The backbone of a dispensing head: the vertical slide runs on it.

Datum: centreline, and the top of the foot block below; y to the side.

- Foot block below and bearing block above, faces 216 mm apart. Each needs two M5 threads and two 4 mm dowels: foot at ±45 and ±33 mm, top at ±25 and ±42 mm.
- Carrying arm behind, 145 mm up: M5 screws at ±22 mm, 4 mm dowel at 0. A second dowel, in the foot block, sets the height.
- Two 15 mm rails in front at ±39 mm, M4 at heights 53, 113 and 173 mm. The plate aligns one; the slide aligns the other.
- Guide blocks, 34 mm wide, pass 4.3 mm above the rail seats.
- Two 3 mm leads come from behind near the top, at y 50.5: the brake's runs down the plate, the home sensor's goes straight on to the front.
- Screw thrust 640 N, about 25 mm ahead of the plate's middle.
- 200 a year.

Three joints and two rails must agree, so all of them are milled into one plate of 6061, 116 × 216 mm. It is 12 mm thick because M5 threads enter its top and bottom edges, with 3.5 mm of metal on each side.

One rail is pushed against a 2.5 mm shoulder along its outer edge, low enough for the guide blocks to pass at 4.3 mm. The other seat is plain, since the slide lines that rail up.

The arm's dowel enters an upright slot: it sets the angle, while the foot block's dowel sets the height.

A 40 × 92 mm window between the rails saves weight. If the whole thrust moment crossed it, stress would be about 640 × 25 / 1,476 = 11 MPa, with the rail threads and the lead's groove counted out.

Both leads come through a slot near the top, and the brake's lies in a groove 5 mm deep, wholly below the guide blocks. The plate is anodised.

The part in FreeCAD (millimetres):

```python
"""Z back plate, in the machine's coordinates: the foot block's top is at z = 377, the plate's rear face at x = 124, the centreline at y = 0; +x is the front."""

from math import radians, tan

import FreeCAD as App
import Part
from FreeCAD import Vector

PITCH = {3: 0.5, 4: 0.7, 5: 0.8, 6: 1, 8: 1.25}
TAP_DRILL = {3: 2.5, 4: 3.3, 5: 4.2, 6: 5, 8: 6.8}
DOWEL, DOWEL_TIGHT, DOWEL_SLIP, DOWEL_DEPTH, DOWEL_SLOT = 4, 3.98, 4.02, 6.5, 6  # the second dowel of a joint enters a slot that points at the first
RAIL_W = 15
RAIL_PITCH = 60
RAIL_SHOULDER = 2.5  # height of the edge that an axis's first rail is pushed against; its second is lined up by the carriage
BLOCK_H = 28
BUFFER_L = 18
LEDGE_Z = 2
BLOCK_TOP = LEDGE_Z + BLOCK_H
BEAM_Z = 447
X_SCREW_X = 72
X_CARRIAGE_HALF = 58
ARM_IN = 70
ARM_T = 10
ARM_L = 22
ARM_BOLTS, ARM_Z = (-22, 22), (BEAM_Z - ARM_IN - ARM_T / 2, BEAM_Z + ARM_IN + ARM_T / 2)
HEAD_LOW = BEAM_Z - ARM_IN - ARM_T
BACK_PLATE_X, BACK_PLATE_T = X_SCREW_X + BLOCK_TOP + ARM_L, 12
Z_RAIL_X = BACK_PLATE_X + BACK_PLATE_T
SLIDE_Z = 510
SLIDE_H = 62
Z_UP = 3
Z_RAIL_Y = 39
Z_RAIL_Z = 490
Z_RAIL_L = 180
FOOT_TOP = HEAD_LOW + ARM_T
TOP_BLOCK_Z = SLIDE_Z + SLIDE_H + Z_UP + BUFFER_L
TOP_BLOCK_BOLTS, FOOT_BLOCK_BOLTS = [(130, -25), (130, 25)], [(130, -45), (130, 45)]
TOP_BLOCK_DOWELS, FOOT_BLOCK_DOWELS = [(130, -42), (130, 42)], [(130, -33), (130, 33)]
CABLE_WAY_Y, CABLE_HOLE_Z = 50.5, 581


def facing(way, points):
    """Places on a face: each a point and the face's outward direction."""
    return [(Vector(*p), Vector(*way)) for p in points]


def top(z, points):
    return facing((0, 0, 1), [(x, y, z) for x, y in points])


def under(z, points):
    return facing((0, 0, -1), [(x, y, z) for x, y in points])


def front(x, points):
    return facing((1, 0, 0), [(x, y, z) for y, z in points])


def block(y0, y1, z0, z1, x0, x1):
    return Part.makeBox(x1 - x0, y1 - y0, z1 - z0, Vector(x0, y0, z0))


def slot(y, z, length, width, x0, x1):
    """An upright slot with round ends, from x0 to x1."""
    r = width / 2
    low, high = z - length / 2 + r, z + length / 2 - r
    a, b = Vector(x0, y - r, low), Vector(x0, y - r, high)
    c, d = Vector(x0, y + r, high), Vector(x0, y + r, low)
    wire = Part.Wire([
        Part.LineSegment(a, b).toShape(),
        Part.Arc(b, Vector(x0, y, high + r), c).toShape(),
        Part.LineSegment(c, d).toShape(),
        Part.Arc(d, Vector(x0, y, low - r), a).toShape(),
    ])
    return Part.Face(wire).extrude(Vector(x1 - x0, 0, 0))


def drilled(places, diameter, depth):
    return [Part.makeCylinder(diameter / 2, depth, p, -way) for p, way in places]


def pointed(places, diameter, depth):
    """A blind hole that ends in the drill's 118 degree point."""
    height = diameter / 2 / tan(radians(59))
    points = [Part.makeCone(diameter / 2, 0, height, p - way * depth, -way) for p, way in places]
    return drilled(places, diameter, depth) + points


def lead_in(places, diameter, size):
    return [Part.makeCone(diameter / 2 + size, diameter / 2 - size, 2 * size, p, -way) for p, way in places]


def tapped(places, size, depth):
    """A blind thread, drilled two pitches deeper than it is tapped."""
    return pointed(places, TAP_DRILL[size], depth + 2 * PITCH[size]) + drilled(places, size, depth)


def tapped_through(places, size, thickness):
    return drilled(places, size, thickness)


def dowelled(places, diameter, depth):
    """A blind reamed hole over its drilled pilot."""
    return pointed(places, DOWEL - 0.2, depth + 0.6) + drilled(places, diameter, depth) + lead_in(places, diameter, 0.3)


def dowel_slot(y, z, depth=DOWEL_DEPTH):
    """At the second of a joint's two dowels, toward the first: it sets the piece's angle and takes up any error of pitch."""
    return slot(y, z, DOWEL_SLOT, DOWEL_SLIP, BACK_PLATE_X, BACK_PLATE_X + depth)


def rail_holes(length):
    count = length // RAIL_PITCH
    return [(k - (count - 1) / 2) * RAIL_PITCH for k in range(count)]


Z_RAIL_BOLTS = [(y, Z_RAIL_Z + z) for y in (-Z_RAIL_Y, Z_RAIL_Y) for z in rail_holes(Z_RAIL_L)]

part = block(-X_CARRIAGE_HALF, X_CARRIAGE_HALF, FOOT_TOP, TOP_BLOCK_Z, BACK_PLATE_X, Z_RAIL_X)
shoulder = block(-X_CARRIAGE_HALF, -Z_RAIL_Y - RAIL_W / 2, FOOT_TOP, TOP_BLOCK_Z, Z_RAIL_X, Z_RAIL_X + RAIL_SHOULDER)
part = part.fuse(shoulder).removeSplitter()

window = block(-20, 20, 412, 504, BACK_PLATE_X, Z_RAIL_X)
window = window.makeFillet(8, [e for e in window.Edges if abs(e.Length - BACK_PLATE_T) < 1e-6])

cuts = [
    window,
    slot(CABLE_WAY_Y, (CABLE_HOLE_Z + 396) / 2, CABLE_HOLE_Z - 396 + 6.5, 6.5, Z_RAIL_X - 5, Z_RAIL_X),  # the brake's lead lies in it
    slot(CABLE_WAY_Y, CABLE_HOLE_Z - 6, 22, 6.5, BACK_PLATE_X, Z_RAIL_X),
]
cuts += tapped_through(front(Z_RAIL_X, Z_RAIL_BOLTS), 4, BACK_PLATE_T)
cuts += tapped_through(front(Z_RAIL_X, [(y, ARM_Z[1]) for y in ARM_BOLTS]), 5, BACK_PLATE_T)
cuts.append(dowel_slot(0, ARM_Z[1]))
cuts += dowelled(top(TOP_BLOCK_Z, TOP_BLOCK_DOWELS) + under(FOOT_TOP, FOOT_BLOCK_DOWELS), DOWEL_TIGHT, 6)
cuts += tapped(top(TOP_BLOCK_Z, TOP_BLOCK_BOLTS), 5, 11)
cuts += tapped(under(FOOT_TOP, FOOT_BLOCK_BOLTS), 5, 11)

for tool in cuts:
    part = part.cut(tool)

result = part.removeSplitter()
Part.show(result)
```
